- The fixed end of a cable chain needs a seat on a router's gantry, and the chain's lower run needs something to lie on.
- Datum: the chain's fixed pivot, with x along the gantry and y to the rear. The chain is 23 mm wide and centred on y = 0.
- Its end piece is screwed down with M3 at x = 14 and 24. The chain runs off towards -x, and up to 150 mm of it lies flat.
- The shelf is carried by a beam 18 mm wide, centred at y = -22, level with the shelf's underside. A slot along the middle of its top takes sliding M5 nuts.
- Load: about 1 N of chain and cables, moving with the carriage.
- 500 a year.

Everything lies in one plane, so this is a flat piece: 4 mm S235, laser cut, tapped M3 for the chain's end and zinc plated.

Behind the beam runs a strip from x = -160 to +32, so its far end lies 10 mm beyond the longest flat run. Its rear edge is level with the chain's side, at y = 11.5.

At the fixed end the plate widens forward over the whole beam. Two M5 screws, 14 mm apart, hold it there in the slot. The rest of the strip would hang on those two screws alone. It therefore laps 4 mm over the beam's rear edge along its whole length and rests there, so its front edge cannot sag.

Slot nuts let the shelf be shifted along the beam until the chain rolls freely. The corners are rounded to 3 mm.

The model, in build123d:

```python
"""Carrier shelf. On the rear beam, under the carrier's fixed end and lower run."""

from build123d import *

CLEAR = {3: 3.4, 4: 4.5, 5: 5.5, 6: 6.6}  # clearance holes
MEMBER_T = 18
GANTRY_Y = 284
UPRIGHT_W = 140
REAR_BEAM_Y = GANTRY_Y + (UPRIGHT_W + MEMBER_T) / 2
LINK_W = 23
CARRIER_Y = 385
END_HOLES = (14, 24)
BRACKET_T, BRACKET_R, BRACKET_SCREWS = 4, 3, (12, 26)
SHELF_REACH, SHELF_LAP = 160, 4  # it carries the whole lower run, and lies on the beam's rear edge
SHELF_SCREWS, SHELF_TAPS = [(x, REAR_BEAM_Y - CARRIER_Y) for x in BRACKET_SCREWS], [(x, 0) for x in END_HOLES]


def bracket(corners, screws, screw_d, taps):
    with BuildPart() as plate:
        with BuildSketch() as outline:
            Polygon(*corners, align=None)
            fillet(outline.vertices(), BRACKET_R)
            with Locations(*screws):
                Circle(CLEAR[screw_d] / 2, mode=Mode.SUBTRACT)
            with Locations(*taps):
                Circle(1.5, mode=Mode.SUBTRACT)  # M3
        extrude(amount=BRACKET_T)
    return plate.part


x0, x1, beam = BRACKET_SCREWS[0] - 6, BRACKET_SCREWS[1] + 6, SHELF_SCREWS[0][1]
front, edge, rear = beam - MEMBER_T / 2, beam + MEMBER_T / 2 - SHELF_LAP, LINK_W / 2

result = bracket([(x0, front), (x1, front), (x1, rear), (-SHELF_REACH, rear), (-SHELF_REACH, edge), (x0, edge)], SHELF_SCREWS, 5, SHELF_TAPS)
```
